This ring is the outer wall of a small outrunner motor. It holds the magnets and turns with them at up to 8,400 rpm.

Measure heights from the ring's lower end. A fixed base, 30 mm across, ends 0.5 mm below it. The stator is 22 mm across and stands from 0 to 12 mm; the ring is lowered over it. The magnets come as a set of 14 arcs in a spacer ring: 26.94 mm outside, 23 mm inside, 12 mm long, 12 g. They must sit within 1 mm of the stator's height and are bonded in from above. A cover, 30 mm outside, closes the top: its rim rests 10.5 mm up, and its recess is 28.4 mm in bore and 3.5 mm deep.

The ring must also carry the flux from one magnet to the next. Eight go into each aircraft, 4,000 a year.

Carrying flux calls for iron, so the ring is mild steel, turned and bored from tube in one chucking and then painted on its 30 mm outside only. The bore, the spigot and its shoulder are masked: a coat of paint is 0.03 mm thick or more, which would fill the gap round the magnets and the 0.02 mm a side between spigot and cover, and the magnets' adhesive must grip bare steel.

The bore is 27 mm, which leaves 0.03 mm a side for adhesive round the magnets. With a 30 mm outside the wall is 1.5 mm. At 8,400 rpm the magnets press outward with 0.012 kg x 0.0125 m x 880² = 116 N. That is 18 N of hoop pull on about 16 mm² of wall, little more than 1 MPa. The ring's own mass adds about as much, so strength doesn't set the wall.

A lip at the lower end, 0.5 mm high and 25.4 mm in bore, stops the magnets at the right height while the adhesive sets. It still passes the 22 mm stator. At the top a spigot, 28.36 mm across and 3 mm long, centres the cover, and the shoulder below it takes the cover's rim. Its mouth is chamfered to lead the magnets in.

CAD program (CadQuery, mm):

```python
"""Rotor ring."""

import cadquery as cq

LEAD_IN = 0.4  # chamfer at the mouth of a close fit
MOTOR_D = 30
RING_H = 10.5
RING_BORE, SPIGOT_D, SPIGOT_H = 27, 28.4, 3
RING_LIP = (25.4, 0.5)  # the magnets go in from the top and stop on it

RING_OUTSIDE = [(SPIGOT_D / 2 - 0.22, RING_H + SPIGOT_H), (SPIGOT_D / 2 - 0.02, RING_H + SPIGOT_H - 0.3), (SPIGOT_D / 2 - 0.02, RING_H),
                (MOTOR_D / 2, RING_H), (MOTOR_D / 2, 0)]
RING_INSIDE = [(RING_BORE / 2 + 0.2, RING_H + SPIGOT_H), (RING_BORE / 2, RING_H + SPIGOT_H - LEAD_IN), (RING_BORE / 2, RING_LIP[1]),
               (RING_LIP[0] / 2, RING_LIP[1]), (RING_LIP[0] / 2, 0)]

ring = (
    cq.Workplane("XZ")
    .polyline([*RING_OUTSIDE, *RING_INSIDE[::-1]])
    .close()
    .revolve(360, (0, 0, 0), (0, 1, 0))
)

result = ring
```
